- Five of these join the left and right sides of a forklift mast's middle stage, at different heights.
- Datum: the truck's middle plane, at the front faces of the lift rams; x across, y forward.
- At each end a solid arm, x 376 to 436, comes back from the rail and ends at y 35.
- Lift ram barrels stand behind, their front faces at y 0.
- Chain lugs on the next stage slide past in front, reaching back to y 42.
- The tie may be up to 150 high; a plate and the arms line up with that.
- Worst load: 9 kN m of bending in its upright plane, at the topmost one, from side picks and the chain sheaves together.
- 1,000 a year.

Only 42 mm lies between the rams and the passing lugs, and the arms end at y 35. A box section would have to be very thin there, so the tie is a flat bar on edge: 150 × 25, S355. It fills y 10 to 35, with 10 free to the rams and 7 to the lugs.

The load bends it in its tall direction, where a flat bar is at its best: 25 × 150² / 6 = 93,750 mm³, so 9 kN m gives 96 MPa. That leaves room for the welds, which see the load change at every lift.

The length is 872, so the ends finish flush with the outside of the arms and each arm has its full 60 mm width to be welded to. There are no holes or steps. It is bar stock, sawn to one length, and all five are the same.

The part in build123d (millimetres):

```python
"""Middle tie.

y counts from the truck's steering axis: the front faces of the lift rams, the brief's y 0, lie at y 1345 here. z counts from the tie's underside.
"""

from build123d import *

RAIL, RAIL_GAP = (174, 66, 25), 8
MAST_HALF = 510
OUTER_X, MIDDLE_X, INNER_X, CHEEK_X = (MAST_HALF - k * (RAIL[1] + RAIL_GAP) for k in range(4))
TIE_H = 150
MIDDLE_TIE_T = 25
MIDDLE_TIE_Y = 1355


def both(half):
    return -half, half


def block(x, y, z, r=0, mode=Mode.ADD):
    """A box between three pairs of limits, its edges rounded by r."""
    (x0, x1), (y0, y1), (z0, z1) = sorted(x), sorted(y), sorted(z)
    box = Solid.make_box(x1 - x0, y1 - y0, z1 - z0, Plane((x0, y0, z0)))
    add(box.fillet(r, box.edges()) if r else box, mode=mode)


with BuildPart() as part:
    block(both(MIDDLE_X), (MIDDLE_TIE_Y, MIDDLE_TIE_Y + MIDDLE_TIE_T), (0, TIE_H))

result = part.part
```
